- Standing axle of a hub motor wheel; 10,000 a year. Datum: z = 0 at the wheel's middle.
- Fork: steel plates up to 4 mm thick, inner faces at z = ±44, open slots 10 mm wide. M12 x 1.25 flange nuts, 9.5 mm high, clamp it with 7.5 kN.
- Two ball bearings, 15 mm bore, 9 mm wide, inboard faces at z = ±26. The one at -z gets a shim of 0.4 to 0.9 mm behind it.
- Lip seals for a 15 mm shaft run at z = ±37.5 to ±42.5.
- A stator carrier with an 18 H7 bore slides on from +z. Its hub fills z = 0 to 19 and must stop at z = 0.
- A 6 mm cable enters at the -z end. Its 13 cores come out between the bearing and the carrier's hub.
- Loads: 1,470 N across the middle, 300 N sideways at 57 mm radius, 12 N m of torque from the carrier.
- Washed down; air from -10 to 50 °C.

Everything threads on from the ends, so the diameters step up toward a 20 mm collar. The collar's face at z = 0 stops the carrier, and its other face, at -25.45, leaves room for the shim. The carrier's seat is 18.04 mm and knurled over 15 mm, to carry 12 N m. Beyond it a 17.9 mm pilot passes through the carrier's bore and ends as the plain side's bearing shoulder.

The cable bore is 6.8 mm and stops at z = -9, where a 6.4 x 15 mm window lets the cores out. The hollow journal is the weakest place in bending: (735 + 186) N x 15.5 mm on 317 mm³ is 45 MPa. The clamp puts about 150 MPa on the drilled thread. 42CrMo4 at about 30 HRC covers both and still turns well.

I turn it from bar, mill the window and the 10 mm flats, and grind the journals for bearings and seals. Oiled blackening slows rust without upsetting the fits.

The part in build123d (millimetres):

```python
"""Axle."""

import math
from build123d import *

BEARING_Z = 26
SHIM_T = 0.5
END_PLAY = 0.05
PLAIN_END, CABLE_END, FORK_Z = 57.5, -64.5, 44
THREAD_D, FLATS, END_CHAMFER = 12, 10, 1
CENTRE_D, CENTRE_DEPTH = 2.5, 1.25
JOURNAL_D, COLLAR_D, PILOT_D = 14.99, 20, 17.9
KNURL_D, KNURL_END = 18.04, 15  # 0.01 to 0.05 tight before its straight knurl, whose crests stand 0.1 higher and cut into the carrier
BORE_D, BORE_END, WINDOW_W, WINDOW_L, WINDOW_Z = 6.8, -9, 6.4, 15, -16.5  # cable way
COLLAR_Z = -BEARING_Z + END_PLAY + SHIM_T


def outline(points):
    """A face through (x, y) corners; a third number rounds that corner."""
    with BuildSketch() as face:
        Polygon(*[p[:2] for p in points], align=None)
        for x, y, radius in (p for p in points if len(p) == 3):
            fillet(face.vertices().sort_by_distance((x, y, 0))[0], radius)
    return face.sketch


def section(points):
    """A half section through (radius, z) corners, to be revolved about z."""
    return Plane.XZ * outline(points)


def drill_section(d, depth, angle=118):
    """A blind hole with its drill point, from z = 0 downward."""
    return [(0, 0), (d / 2, 0), (d / 2, -depth), (0, -depth - d / 2 / math.tan(math.radians(angle / 2)))]


def axle_points():
    """The axle's outside from the cable end to the plain end."""
    thread, journal, collar, pilot = THREAD_D / 2, JOURNAL_D / 2, COLLAR_D / 2, PILOT_D / 2
    return [(thread - END_CHAMFER, CABLE_END), (thread, CABLE_END + END_CHAMFER), (thread, -FORK_Z), (journal - 0.3, -FORK_Z), (journal, -FORK_Z + 0.8),
            (journal, COLLAR_Z), (collar - 0.2, COLLAR_Z), (collar, COLLAR_Z + 0.2), (collar, 0), (KNURL_D / 2, 0), (KNURL_D / 2, KNURL_END), (pilot, KNURL_END + 0.5),
            (pilot, BEARING_Z - 0.3), (pilot - 0.3, BEARING_Z), (journal, BEARING_Z), (journal, FORK_Z - 0.8), (journal - 0.3, FORK_Z), (thread, FORK_Z),
            (thread, PLAIN_END - END_CHAMFER), (thread - END_CHAMFER, PLAIN_END)]


with BuildPart() as axle:
    revolve(section([(0, CABLE_END), *axle_points(), (CENTRE_D / 2, PLAIN_END), (0, PLAIN_END - CENTRE_DEPTH)]), Axis.Z)
    # cable bore, and the window through which the cores come out beside the stator
    revolve(section([(r, CABLE_END - z) for r, z in drill_section(BORE_D, BORE_END - CABLE_END, 140)]), Axis.Z, mode=Mode.SUBTRACT)
    revolve(section([(0, CABLE_END), (BORE_D / 2 + 0.3, CABLE_END), (0, CABLE_END + BORE_D / 2 + 0.3)]), Axis.Z, mode=Mode.SUBTRACT)
    with BuildSketch(Plane.YZ), Locations((0, WINDOW_Z)):
        SlotOverall(WINDOW_L, WINDOW_W, rotation=90)
    extrude(amount=COLLAR_D, mode=Mode.SUBTRACT)
    # flats: they carry the motor's torque into the fork
    for face in (Plane.XY, Plane.XY.rotated((180, 0, 0))):
        with BuildSketch(face.offset(FORK_Z)), GridLocations(FLATS + THREAD_D, 0, 2, 1):
            Rectangle(THREAD_D, THREAD_D)
        extrude(amount=-CABLE_END, mode=Mode.SUBTRACT)

result = axle.part
```
